Each side of a rollator's cloth seat hangs on a rail like this, carried by one arm of the folding frame. Datum: the rail's axis and front end.

- The arm, a 24 mm aluminium tube, is welded on from below, 45 mm behind the front end on one side of the walker and 76 mm on the other.
- The seat is 189.4 mm front to back, of 1 mm cloth with 0.3 mm edge tape. Its edge is a sleeve round a 3 mm rod, and must go in from the end and hold along its whole length.
- A 10 mm bag shaft enters from the front and turns inside. A 12 mm long cross pin turns with it.
- Folded, the two rails' axes are 48 mm apart, with both falls of the seat between them.

The cloth pulls with up to 1,220 N, toward the arm. With all of it on the rear half, that is 119 N m at the forward arm. 40,000 a year.

One extruded section does all three jobs: it holds the cloth, houses the shaft and acts as the beam. It is 6061, sawn to 190 mm, 24 mm round like the arm, and leaves 24 mm between the folded rails for the cloth.

On top, away from the arm, is a 5.8 mm groove with a 2.8 mm slit. Rod, cloth and tape measure 5.6 mm and slide in from the end. The slit passes two taped plies, 2.6 mm, but not the 3 mm rod. Its edges are rounded by 0.5 mm to spare the cloth.

Below is a 13 mm bore in which the 12 mm pin can turn. It sits 2.4 mm under the axis to make room for the groove. The web between them is 1.1 mm, the thinnest wall.

The section keeps about 970 mm³, so 119 N m gives some 120 MPa beside the weld. The rail must therefore be aged after welding.

CAD program (FreeCAD, mm):

```python
"""Seat rail. The origin is on its axis at mid-length; the front end is at x = -95, and up is +z."""

import FreeCAD as App
import Part
from FreeCAD import Vector

SEAT_L = 190
SEAT_RAIL_D = 24
ROD_UP = 8.1
ROD_GROOVE = 5.8
ROD_SLIT = 2.8
SHAFT_BORE = 13
SHAFT_DOWN = 2.4

length = SEAT_L


def rod(diameter, z):
    return Part.makeCylinder(diameter / 2, length, Vector(-length / 2, 0, z), Vector(1, 0, 0))


profile = (
    rod(SEAT_RAIL_D, 0)
    .cut(rod(SHAFT_BORE, -SHAFT_DOWN))
    .cut(rod(ROD_GROOVE, ROD_UP))  # groove for the seat's hem; the slit passes its two plies, but not the rod
)
slit = Part.makeBox(length, ROD_SLIT, 5, Vector(-length / 2, -ROD_SLIT / 2, ROD_UP))

rail = profile.cut(slit)
lips = [
    e for e in rail.Edges
    if abs(e.CenterOfMass.x) < 1 and abs(e.CenterOfMass.y) < ROD_SLIT and e.CenterOfMass.z > ROD_UP + 1
]
result = rail.makeFillet(0.5, lips)
Part.show(result)
```
